- Carries the bearing housing and belt drive of a robot's turning head. One a year.
- Datum: the head's axis, and this part's top face; y points to the drive servo.
- Beneath: four spacers with M3 threads at x ±27, y ±27.
- Bearing housing: 26 mm body passing through, 40 mm flange on top. Its M3 threads are at 16.3 mm radius, at 30, 150 and 270 degrees, with screws from below.
- A sliding plate lies on top and is clamped by M3 screws at (±27, 27), into the spacers, and at (±27, 10), where this part must offer threads.
- The servo hangs through this level. It is 19.8 mm wide, and its mounting ear comes as close as 21.9 mm to the axis.
- Load: 30 N downward, 61 mm off the axis.

Everything here is a flat seat with holes, so the deck is laser-cut from 2 mm aluminium sheet and tumbled. A 64 mm square with 5 mm corners covers the four spacers.

The housing drops through a 26.2 mm hole, and its flange rests on a full ring of metal. A notch 20.8 mm wide runs in from the servo's edge and stops 21.5 mm from the axis: outside the flange's 20 mm, and 0.4 mm short of the servo's ear at its closest.

The notch makes that side the weak one, and most of all when the push points to one of its corners. It then puts 30 × 61 ÷ 76.4 + 7.5 = 31 N on that corner's spacer, 18.2 mm beyond the flange. Across the corner, along the flange's edge, the notch leaves 35.7 × 2 mm, and there that averages about 24 MPa.

Two millimetres is too thin for a good M3 thread, so the two inner clamping points get 4.2 mm holes for press-in nuts.

CAD program (FreeCAD, mm):

```python
"""Turret deck. Heights count from its underside; the top face is at z = 2."""

import math
import FreeCAD as App
import Part
from FreeCAD import Vector

SERVO_W = 19.8
CARD = 64
CARD_HOLES = 54
DECK_T = 2
HOUSING_D = 26
HOUSING_FLANGE_D = 40
HOUSING_SCREW_R = 16.3
TENSION_SLOT = 2
TENSION_Y = 10
CLEAR = {2: 2.4, 2.5: 2.9, 3: 3.4, 6: 6.2, 8: 8.4}
CLINCH_SHANK = (4.2, 0.9)


def polar(r, angle):
    return r * math.cos(math.radians(angle)), r * math.sin(math.radians(angle))


def rounded_plate(width, height, radius, x=0, y=0):
    box = Part.makeBox(width, height, DECK_T, Vector(x - width / 2, y - height / 2, 0))
    uprights = [e for e in box.Edges if e.BoundBox.ZLength > DECK_T / 2]
    return box.makeFillet(radius, uprights)


CARD_CORNERS = [(x * CARD_HOLES / 2, y * CARD_HOLES / 2) for x in (-1, 1) for y in (-1, 1)]
HOUSING_SCREWS = [polar(HOUSING_SCREW_R, a) for a in (30, 150, 270)]
CLINCH_NUTS = [(side * CARD_HOLES / 2, TENSION_Y) for side in (-1, 1)]
SLIDE_CLEAR_R = HOUSING_FLANGE_D / 2 + TENSION_SLOT / 2 + 0.5

deck = rounded_plate(CARD, CARD, 5)
deck = deck.cut(rounded_plate(SERVO_W + 1, CARD - 2 * SLIDE_CLEAR_R, 1, y=CARD / 2))

holes = [Part.makeCylinder(HOUSING_D / 2 + 0.1, DECK_T)]
for x, y in CARD_CORNERS + HOUSING_SCREWS:
    holes.append(Part.makeCylinder(CLEAR[3] / 2, DECK_T, Vector(x, y, 0)))
for x, y in CLINCH_NUTS:
    holes.append(Part.makeCylinder(CLINCH_SHANK[0] / 2, DECK_T, Vector(x, y, 0)))
deck = deck.cut(holes)

result = deck
Part.show(result)
```
